- 800 a year, two to each aircraft door hinge, top and bottom.
- Job: lock a hinge arm to the end of a door tube, so that neither turns on the other. The lower one also carries the door.
- Datum: the arm's inner face; outward is into the arm.
- Arm, aluminium: clearance bore 23.8 mm to 13 deep; 27-tooth spline socket, module 0.8, 25°, from 13 to 30; then, past a short relief, a 15.88 hole out to 44.5.
- Inward: a sleeve of 34.93 bore starts 21.5 from the arm. The tube's end is at 52.25. Two crossed 6.33 bolts lie at 31.6 and 41.8, through sleeve and pin. They must hold the top and bottom arms parallel.
- The arm must lift off along the axis.
- 150 N m of torque, 900 N of thrust, some bending.
- Water from the tube must drain through.
- Room outward: 68.

A solid joint to the arm is ruled out, since the arm has to lift off. The pin therefore slides in on its spline, and a 25.4 mm shoulder stops it on the arm's face. That shoulder covers the 23.8 bore by 0.8 all round: 900 / 62 = 15 MPa, little enough for aluminium.

The teeth are thinned by 0.03 for a sliding fit, about 0.08° of play each way. A 19.5 neck before them gives the hob room to run out. It is also the weakest place: with the 8 mm bore, torsion there is 150,000 / 1,415 = 106 MPa. Bending adds to that at the notch, so its corners have 1.5 radii and it wants a load test. I use 42CrMo4, zinc plated.

The head is 34.85 across and ends 0.5 short of the tube. It is bored to 16 for weight, and the 8 mm bore runs on through the pin to drain the tube. Past the spline, a 15.82 tip steadies the pin in the arm.

The cross holes finish at 6.35, only 0.02 over the bolts. Made to that size separately, pin and sleeve would not line up. I therefore have the pin drilled 5.8, and ask the same of the sleeve's designer. After plating, which would fill most of that 0.02, both are reamed together to 6.35 with the two arms seated and parallel, and each pin stays with its sleeve. The reamed steel is bare, so the bolts go in with wet sealant. The model shows the holes reamed.

The model, in FreeCAD:

```python
"""Hinge pin."""

import math
import FreeCAD as App
import Part
from FreeCAD import Vector

BREAK = 0.4
LEAD_IN = 0.8
SLEEVE_BOLT = dict(hole=6.35)  # finished size: drilled 5.8, then reamed together with the sleeve, arms seated and parallel
SLEEVE_L = 61
SLEEVE_Z = 52
SLEEVE_PITCH = 10.2
DOOR_D = 34.85
DOOR_GAP = 0.5
PIN_D, PIN_R, PIN_GROOVE_D, PIN_GROOVE = 25.4, 2.5, 23.8, (-11.8, -6.5)
PIN_TIP_D = 15.82
PIN_TIP_Z = 57
PIN_BORE, HEAD_BORE_D, HEAD_BORE_L = 8, 16, 26  # the bore runs through and drains the door tube
MODULE, TEETH, PRESSURE_ANGLE, BACKLASH, SPLINE_Z, SPLINE_END = 0.8, 27, 25, 0.03, 13, 30
SPLINE_ROOT, SPLINE_TIP = [MODULE * (TEETH + k) for k in (-2.5, 2)]
RUN_OUT_D = 19.5
RUN_OUT_R = 1.5


def half_section(corners):
    """The face to revolve, from corners (diameter, z) or (diameter, z, fillet or chamfer, size).

    Corners with a finish are square, and the last corner has none.
    """
    points = [Vector(d / 2, 0, z) for d, z, *_ in corners]
    edges = []
    here = points[-1]
    for i, (d, z, *finish) in enumerate(corners):
        corner = points[i]
        if finish:
            make, size = finish
            start = corner + (points[i - 1] - corner).normalize() * size
            end = corner + (points[i + 1] - corner).normalize() * size
            edges += [Part.LineSegment(here, start).toShape(), make(start, corner, end).toShape()]
            here = end
        else:
            edges.append(Part.LineSegment(here, corner).toShape())
            here = corner
    return Part.Face(Part.Wire(edges))


def point(d):
    """The length of a 140 degree drill's point."""
    return d / 2 * math.tan(math.radians(20))


def spline_outline(root, tip, backlash=0):
    """Involute teeth between those diameters, the first on +x."""
    pitch_d, angle = MODULE * TEETH, math.radians(PRESSURE_ANGLE)
    step = 2 * math.pi / TEETH

    def polar(d, a):
        return Vector(d / 2 * math.cos(a), d / 2 * math.sin(a), 0)

    def flank(d, side, tooth):
        here = math.acos(pitch_d * math.cos(angle) / d)
        half = (math.pi * MODULE / 2 - backlash) / pitch_d + math.tan(angle) - angle - math.tan(here) + here
        return polar(d, tooth * step + side * half)

    arcs = []
    for k in range(TEETH):
        arcs += [
            Part.Arc(flank(root, -1, k), flank(pitch_d, -1, k), flank(tip, -1, k)),
            Part.Arc(flank(tip, -1, k), polar(tip, k * step), flank(tip, 1, k)),
            Part.Arc(flank(tip, 1, k), flank(pitch_d, 1, k), flank(root, 1, k)),
            Part.Arc(flank(root, 1, k), polar(root, (k + 0.5) * step), flank(root, -1, k + 1)),
        ]
    return Part.Face(Part.Wire([arc.toShape() for arc in arcs]))


def make_tube(corners, holes):
    """A turned piece with holes (z, diameter, angle) right across it."""
    tube = half_section(corners).revolve(Vector(0, 0, 0), Vector(0, 0, 1), 360)
    for z, d, angle in holes:
        a = math.radians(angle)
        outward = Vector(math.cos(a), math.sin(a), 0)
        tube = tube.cut(Part.makeCylinder(d / 2, 2 * DOOR_D, Vector(0, 0, z) - outward * DOOR_D, outward))
    return tube


def sleeve_bolts(side):
    """(z, angle) of the four cross bolts about the middle of the upper (1) or lower (-1) sleeve, from the tube outward."""
    return [(side * k * SLEEVE_PITCH, angle) for k, angle in ((-2, 0), (-1, -90), (1, 0), (2, -90))]


def fillet(start, corner, end):
    """The arc that rounds a square corner."""
    centre = start + end - corner
    return Part.Arc(start, centre + (corner - centre) * math.sqrt(0.5), end)


def chamfer(start, corner, end):
    """The line that cuts off a corner."""
    return Part.LineSegment(start, end)


PIN_END, PIN_SHOULDER = DOOR_GAP / 2 - SLEEVE_Z, SLEEVE_L / 2 - SLEEVE_Z
PIN_HEAD = [(DOOR_D, PIN_END, chamfer, BREAK), (DOOR_D, PIN_SHOULDER, chamfer, BREAK), (PIN_D, PIN_SHOULDER, fillet, PIN_R)]
PIN_NECK = [(PIN_D, PIN_GROOVE[0]), (PIN_GROOVE_D, PIN_GROOVE[0]), (PIN_GROOVE_D, PIN_GROOVE[1]), (PIN_D, PIN_GROOVE[1]), (PIN_D, 0),
            (RUN_OUT_D, 0, fillet, RUN_OUT_R), (RUN_OUT_D, SPLINE_Z, fillet, RUN_OUT_R), (SPLINE_TIP, SPLINE_Z)]
PIN_NOSE = [(SPLINE_TIP, SPLINE_END, chamfer, LEAD_IN), (PIN_TIP_D, SPLINE_END, fillet, RUN_OUT_R), (PIN_TIP_D, PIN_TIP_Z, chamfer, BREAK)]
PIN_INSIDE = [(PIN_BORE, PIN_TIP_Z), (PIN_BORE, PIN_END + HEAD_BORE_L + point(HEAD_BORE_D - PIN_BORE)), (HEAD_BORE_D, PIN_END + HEAD_BORE_L), (HEAD_BORE_D, PIN_END)]
PIN_HOLES = [(z - SLEEVE_Z, SLEEVE_BOLT["hole"], angle) for z, angle in sleeve_bolts(1) if z > 0]

pin = make_tube(PIN_HEAD + PIN_NECK + PIN_NOSE + PIN_INSIDE, PIN_HOLES)
teeth = spline_outline(SPLINE_ROOT, SPLINE_TIP + 0.1, BACKLASH).extrude(Vector(0, 0, SPLINE_END))
tooth_gaps = Part.makeCylinder(PIN_D, SPLINE_END).cut(teeth).translated(Vector(0, 0, SPLINE_Z - RUN_OUT_R))

result = pin.cut(tooth_gaps)
Part.show(result)
```
